Design the driven end block of an autosampler's needle gantry. It slides along a fixed rod and carries the cross beam. Datum: cross screw's axis at the block's inner face; x rearwards, y outwards, z up.

- Beam: two 8 mm rods along y, tapped M4, at x 0, z ±26.
- NEMA 17 motor on the outer face: 22 mm pilot, M3 on a 31 mm square.
- Fixed rod along x at y 12, z 42, in two bushes 12 mm outside, 15 mm long.
- Drive nut at y 12, z 69: 10.2 mm body, 22 mm flange in front, M3 screws 8 mm above and below.
- M5 x 0.5 sensor along y at x 12, z 29.
- Cable arm in front: M3 at y 6 and 18, z -5.

Room: x -40 to 22, z above -38. A carriage stops against the inner face; its nut's 22 mm flange and screw heads stand 6.5 mm proud of it, about the cross screw. The needle, 68 mm ahead of the beam, pushes up with 38 N. Solvent vapour. 200 yearly.

This block must keep the beam from pitching. The needle's push gives 38 x 68 = 2,600 N mm, which the two bushes must take. I make the block 60 mm long, nearly all the room there is, and put a bush at each end. Their middles are 45 mm apart, so the couple loads each with 2,600/45 = 58 N. The push also lifts the block, so the front bush bears more. The needle is 82.5 mm ahead of the rear bush's middle, which gives 38 x 82.5/45 = 70 N at the front if this block takes the whole push.

It is milled from 6061 aluminium, which is stiff, light to move and holds reamed bores. The beam's rod seats and the motor's pilot hole are bored from the inner face in one set-up, with the block lying on its finished outer face. The motor sits on that face, so the rods stand parallel to the screw. The pilot hole is 22.5 mm wide right through, so the flange of the carriage's nut can enter it.

The block is 24 mm thick, which carries the nut's 22 mm flange with 1 mm to spare at each side. The rods sit 10 mm deep in flat-bottomed seats, and M4 screws reach them from outside through 4.5 mm holes.

The motor's screws enter from the inner face. Their heads are sunk 7.7 mm, clear of the carriage that stops there.

The part in FreeCAD (millimetres):

```python
"""Left block."""

import FreeCAD as App
import Part
from FreeCAD import Vector

FRONT = Vector(-1, 0, 0)
RIGHT = Vector(0, -1, 0)
M3_HOLE = 3.4
M4_HOLE = 4.5
NEEDLE_Y = 30
OVERRUN = 2
X_ROD_D = 10
Y_ROD_D = 8
X_ROD_Y = (78, -134)
X_ROD_Z = 324
X_SCREW_Z = 351
Y_AXIS_Z, Y_ROD_STEP, ROD_SEAT, Y_SENSOR = 282, 26, 10, (12, 29)
LEFT_BLOCK = (-38, 22), (0, 24), (-34, 82)
CARRIAGE = (-12, 18), (-12, 34), (-34, 34)
NEMA17 = 31
PILOT_HOLE = 22.5
NUT_HOLES = 16
NUT_BORE = 10.4
MOTOR_SINK = 7.7
BUSH_WALL = 1
LOOM_Z = 277


def square(pitch):
    return [(x, y) for x in (-pitch / 2, pitch / 2) for y in (-pitch / 2, pitch / 2)]


LEFT_Y = NEEDLE_Y + CARRIAGE[1][1] + OVERRUN
LOOM_SCREWS = (6, 18)


def block(xs, ys, zs):
    return Part.makeBox(xs[1] - xs[0], ys[1] - ys[0], zs[1] - zs[0], Vector(xs[0], ys[0], zs[0]))


Y_RODS = [(0, z) for z in (-Y_ROD_STEP, Y_ROD_STEP)]
MOTOR_CORNERS = square(NEMA17)
ROD_UP, SCREW_UP, ROD_IN = X_ROD_Z - Y_AXIS_Z, X_SCREW_Z - Y_AXIS_Z, X_ROD_Y[0] - LEFT_Y
LEFT_HOLES = [((0, 0, 0), RIGHT, PILOT_HOLE, 24), ((Y_SENSOR[0], 0, Y_SENSOR[1]), RIGHT, 5, 24)]
LEFT_HOLES += [((x, 0, z), RIGHT, *size) for x, z in Y_RODS for size in ((M4_HOLE, 24), (Y_ROD_D, ROD_SEAT))]
LEFT_HOLES += [((x, 0, z), RIGHT, *size) for x, z in MOTOR_CORNERS for size in ((M3_HOLE, 24), (6, MOTOR_SINK))]
LEFT_HOLES += [((LEFT_BLOCK[0][0], ROD_IN, z), FRONT, d, 60) for z, d in ((ROD_UP, X_ROD_D + 2 * BUSH_WALL), (SCREW_UP, NUT_BORE))]
LEFT_HOLES += [((LEFT_BLOCK[0][0], ROD_IN, SCREW_UP + z), FRONT, 3, 9) for z in (-NUT_HOLES / 2, NUT_HOLES / 2)]
LEFT_HOLES += [((LEFT_BLOCK[0][0], y, LOOM_Z - Y_AXIS_Z), FRONT, 3, 9) for y in LOOM_SCREWS]
BLOCK_R = 2


def bores(holes):
    return [Part.makeCylinder(d / 2, depth, Vector(*mouth), way * -1) for mouth, way, d, depth in holes]


piece = block(*LEFT_BLOCK)
depth_edges = [e for e in piece.Edges if e.BoundBox.YLength > 1]
piece = piece.makeFillet(BLOCK_R, depth_edges)

result = piece.cut(bores(LEFT_HOLES)).removeSplitter()
Part.show(result)
```
